This part closes the rear of a robot joint's motor and carries the rotor's rear bearing. The motor case is 108 mm across with a 90.06 mm H7 bore; its open end is zero, and rearward is plus. The bearing (25 × 37 × 7 mm) lies from −2 to +5 mm, with a wave washer 0.8 mm high behind it. A 3 N m brake with a 108 mm flange sits at +7 mm. Four M5 screws on a 99 mm circle, at 30° and every 90° from there, run through brake, shield and case.

The stator's 5 mm lead is already attached. It leaves at −3 mm, 41 mm from the axis at −20°, leaning outward by 24°. Everything must later slide through a 114 mm bore. The rotor runs at 1,200 rpm, and we need 120 a year.

The shield has to keep two bearings in line, so everything that locates is turned on one axis in 6061. A pilot of 90.03 mm h7 enters the case by 2 mm, and a 108 mm flange, 7 mm thick, fills the space up to the brake.

The bearing seat is 37.02 mm across, so the outer ring slides while the washer preloads it and is then bonded. It is 7.8 mm deep for bearing and washer, and ends in a 1.2 mm lip with a 33 mm hole for the shaft.

A drilled hole for the lead would mean threading it, plug and all. Instead an 8 mm notch runs in from the rim, its round end centred 41 mm from the axis, so the shield goes on past the lead. The lead also stays inside the 108 mm outline on its way through the bore. The four screw holes are 5.5 mm.

The part in CadQuery (millimetres):

```python
"""Shoulder end shield. The motor case's open end, zero in the brief, is at z = 113 here; +z is rearward."""

import cadquery as cq

CLEAR = {2.5: 2.9, 3: 3.4, 4: 4.5, 5: 5.5, 6: 6.6, 8: 9, 10: 11}
BOND = 0.06
LEAD_IN = 0.5
COLLAR = 6
SHIELD_PLAY = 0.03
SPRING_ROOM = 0.8
BEARING_6805 = (25, 37, 7, 28.8, 6805)
TIE_ANGLE = 30
LEAD_ANGLE = -20

gear_length = 55
case_d, stator_d, stator_length = 108, 90, 41
tie, bearing, lead = (5, 70, 99), BEARING_6805, (5, 8)

gear_z = COLLAR + gear_length  # the gear's back
stator_z = gear_z + bearing[2] + 1
case_z = stator_z + stator_length + 3
shield_z = case_z + bearing[2]
shield_pilot = stator_d + BOND - SHIELD_PLAY
lead_r = (stator_d - lead[0]) / 2 - 1.5  # where the lead leaves the stator's end face


def lead_notch(root):
    """Open to the rim, so that shield and brake go on past the stator's lead, which stays inside the case's outline on its way through the housing."""
    return (
        cq.Workplane("XY")
        .transformed(rotate=(0, 0, LEAD_ANGLE))
        .center(case_d / 2, 0)
        .slot2D(case_d - 2 * root + lead[1], lead[1])
        .extrude(shield_z)
    )


pilot, seat, floor, notch = shield_pilot, bearing[1] + 0.02, shield_z - 2 + SPRING_ROOM, lead_notch(lead_r)
front = cq.Workplane("XY", origin=(0, 0, case_z - 2))

flange = (
    cq.Workplane("XY", origin=(0, 0, case_z))
    .circle(case_d / 2)
    .extrude(bearing[2])
    .faces(">Z").edges().chamfer(LEAD_IN)
)
part = (
    front.circle(pilot / 2).extrude(2)
    .faces("<Z").edges().chamfer(LEAD_IN)
    .union(flange)
    .cut(front.circle(seat / 2).extrude(floor - (case_z - 2)))
    .faces("<Z").edges(cq.selectors.RadiusNthSelector(0)).chamfer(LEAD_IN)
    .cut(front.circle((seat - 4) / 2).extrude(shield_z - (case_z - 2)))
)
part = (
    part.copyWorkplane(cq.Workplane("XY", origin=(0, 0, shield_z)))
    .polarArray(tie[2] / 2, TIE_ANGLE, 360, 4)
    .hole(CLEAR[tie[0]], bearing[2])
    .cut(notch)
)

result = part
```
